This is the boom's half of a coupling that lets a drone's tail come off for transport. Distances run from the end of the boom's 30 x 28 mm carbon tube, positive toward the tail. The tube has a 3.4 mm hole at -18 for an M3 screw. A round connector, 24 mm across, must stop at -14, with its 3 mm lead going on into the boom. The tail's 24 mm spigot enters as far as +2, and its 33 mm flange seats at +45. A slot in it slides over an M4 screw at +8, in line with the M3. An M36 x 1.5 ring nut starts at +29, with its thread from +32, and squeezes a 33 x 2 mm O-ring at +30.5. The tail bends the joint with about 20 N m. Outdoors; 300 a year.

Nearly every surface is round about one axis, so I turn the piece from bar, drill it and anodise it. The alloy is 7075-T6, which is hard enough for a fine thread that is undone for each journey.

A sleeve, 27.9 mm across and 60 mm long, is bonded inside the tube. Behind it a 36 mm collar stops on the tube's end and carries 13 mm of thread. A 3 mm relief ahead of the thread, 33.2 mm across, holds the O-ring that keeps the nut from working loose.

The 24.1 mm bore guides the spigot and ends in a shoulder at -14 for the connector. Beyond it, 22 mm stays open for the lead. Over the connector the sleeve's wall is 1.9 mm, its weakest place: 20,000 / 945 mm³ = 21 MPa. Tapped M4 and M3 holes lie in one line.

The model, in build123d:

```python
"""Coupling socket."""

from build123d import *

FIT = 0.1
BOOM_TUBE = (30, 28)
BOOM_TUBE_X = (-243, 999)
COLLAR_D = 36
COLLAR_L = 32
COLLAR_THREAD = 13
SLEEVE_L = 60
NOSE_D = 24
KEY_X = -251
RIVET_X = -225
LOW = (Align.CENTER, Align.CENTER, Align.MIN)


def turned(*outline):
    """A round piece about z, from its outline (radius, z)."""
    with BuildPart() as body:
        with BuildSketch(Plane.XZ):
            Polygon(*outline, align=None)
        revolve(axis=Axis.Z)
    return body.part


SLEEVE_D, SOCKET_BORE, THREAD_ROOT = BOOM_TUBE[1] - FIT, NOSE_D + FIT, 33.2
SOCKET_L = COLLAR_L + COLLAR_THREAD
KEY_Z = BOOM_TUBE_X[0] - KEY_X
RIVET_Z = BOOM_TUBE_X[0] - RIVET_X
SOCKET_SEAT = 14
SOCKET_WAY = 22
COLLAR_RELIEF = 3


def socket_outline():
    """Outside, from the end that is bonded into the boom's tube."""
    s, c = SLEEVE_D / 2, COLLAR_D / 2
    return [(s - 0.5, -SLEEVE_L), (s, 0.5 - SLEEVE_L), (s, 0), (c - 0.5, 0), (c, 0.5), (c, COLLAR_L - COLLAR_RELIEF), (THREAD_ROOT / 2, COLLAR_L - COLLAR_RELIEF),
            (THREAD_ROOT / 2, COLLAR_L), (c, COLLAR_L), (c, SOCKET_L - 1.2), (c - 1.2, SOCKET_L)]


def socket_bore():
    """From the mouth to the shoulder that the connector stops on."""
    r = SOCKET_BORE / 2
    return [(r + 0.5, SOCKET_L), (r, SOCKET_L - 0.5), (r, -SOCKET_SEAT), (SOCKET_WAY / 2, -SOCKET_SEAT)]


with BuildPart() as socket:
    add(turned((SOCKET_WAY / 2, -SLEEVE_L), *socket_outline(), *socket_bore()))
    for z, d in ((KEY_Z, 4), (RIVET_Z, 3)):  # M4 for the key screw, M3 for the screw that pins the tube
        with Locations(Location((0, 0, z), (-90, 0, 0))):
            Cylinder(d / 2, COLLAR_D, align=LOW, mode=Mode.SUBTRACT)

result = socket.part
```
